Please design the floor of the low-voltage cabinet in an outdoor transformer substation. It closes the cabinet from below and carries the glands for underground cables.

The cabinet's walls leave 166 mm from back to front and 896 mm across; their inside corners have a 2 mm radius. Take the middle of that space as datum, with x toward the door and y across. The floor's underside is level with the walls' lower edge. Two M50 × 1.5 glands go in from below at x -10, y 170 and y 290, with lock nuts 60 mm across flats inside.

The walls stand on the base rails and carry the switchgear. Allow 100 N of hanging cable at each gland. Moisture condenses inside the cabinet and must get out, but no opening may let a 12.5 mm ball through. Temperatures run from -45 to +40 °C. Yearly need: 400, one per substation.

This is a closing panel with two gland seats and little load, so 2 mm DC01 sheet is enough. It is laser-cut and bent on a brake; 400 a year would not repay a press tool for a panel almost 900 mm long.

The floor is a shallow tray, 166 × 896 mm outside, with 28 mm flanges on all four edges. They lie against the walls and give the welds a lap. They point up, which leaves the underside flat and open for the glands. Each flange stops 4 mm short of the corner, clear of the walls' inside bends.

The gland holes are 50.4 mm, an easy fit for M50. Upturned edges would hold condensed water, so an 8 mm drain hole goes through the floor at x 0, y -385. It is well below the 12.5 mm limit. Powder coating follows once the cabinet is welded, so that the seams are covered too.

CAD program (CadQuery, mm):

```python
"""LV floor."""

import cadquery as cq

WIDTH = 900
SHEET, FLANGE = 2, 28
HV_X = 380
HV_DEPTH = 400
LV_X = HV_X + HV_DEPTH
LEAD_HOLE_Y = -385
WEEP_D = 8  # lets out condensed water
LV_DEPTH = 170
GLAND_AT, GLAND_HOLE = [(855, 170), (855, 290)], 50.4  # gland hole M50


def channel(length, width, depth, thickness):
    """A bent sheet along X with both long edges folded up; the inside radius is one thickness."""
    inside = (
        cq.Workplane("XY", origin=(0, 0, thickness))
        .box(length, width - 2 * thickness, depth, centered=(True, True, False))
        .edges("|X and <Z")
        .fillet(thickness)
    )
    return (
        cq.Workplane("XY")
        .box(length, width, depth, centered=(True, True, False))
        .edges("|X and <Z")
        .fillet(2 * thickness)
        .cut(inside)
    )


def tray(length, width, thickness, side, end):
    """A sheet with all four edges folded up."""
    flat_l, flat_w = length - 4 * thickness, width - 4 * thickness
    ends = channel(flat_w, length, end, thickness).rotate((0, 0, 0), (0, 0, 1), 90)
    return channel(flat_l, width, side, thickness).union(ends)


centre_x = LV_X + LV_DEPTH / 2
floor = (
    tray(LV_DEPTH - 2 * SHEET, WIDTH - 2 * SHEET, SHEET, FLANGE, FLANGE)
    .pushPoints([(x - centre_x, y) for x, y in GLAND_AT])
    .circle(GLAND_HOLE / 2)
    .cutBlind(SHEET)
    .pushPoints([(0, LEAD_HOLE_Y)])
    .circle(WEEP_D / 2)
    .cutBlind(SHEET)
)

result = floor
```
